In a clean-air cabinet, a framed filter stands upright behind a steel seat and is pressed forward on it by clamps. Something must carry the filter at the right height while the fitter, working from behind, puts the clamps on.

Datum: the seat's rear face is y = 0, with y toward the rear; x = 0 is the filter's middle; z = 0 is its lower edge.

- Filter: 470 wide, 38 deep, 1.83 kg with its gasket. Its front stands at y = 8 when first set down and at 5.4 when clamped.
- Clamps: 30 mm wide, centred at x = ±130 along the lower edge, so the space between x = ±115 is free.
- Cabinet floor: z = -42.
- The seat's sheet is 1.2 mm steel and must not be pierced near the gasket.
- Dry plenum upstream of the filter, indoor temperature.
- Needed: 1,000 a year.

A plain angle does this job. I bend it from 1.2 mm DC01 steel, the same as the seat, so that the two can be spot welded and powder coated together without a hole near the gasket.

The top leg is 35 mm deep. When the filter is first set down, its centre of mass lies 8 + 19 = 27 mm from the seat, so it stands without tipping off the back. The leg is 200 mm long, which leaves 15 mm to the clamp on each side.

The weight is 18 N. At 27 mm it bends the leg with 486 Nmm; over 200 x 1.21² / 6 = 49 mm³ that is about 10 MPa, so no rib or gusset is needed. The other leg hangs down 20 mm, room for the spot welds, and stays well above the floor.

The part in CadQuery (millimetres):

```python
"""Filter shelf."""

import cadquery as cq

T = 1.21  # 18 gauge sheet, bent at a radius of one thickness
LAP = 20
SHELF_W = 200
SHELF_D = 35

shelf = (
    cq.Workplane("YZ")
    .moveTo(SHELF_D, 0)
    .lineTo(2 * T, 0)
    .tangentArcPoint((0, -2 * T), relative=False)
    .lineTo(0, -LAP)
    .lineTo(T, -LAP)
    .lineTo(T, -2 * T)
    .tangentArcPoint((2 * T, -T), relative=False)
    .lineTo(SHELF_D, -T)
    .close()
    .extrude(SHELF_W / 2, both=True)
)

result = shelf
```
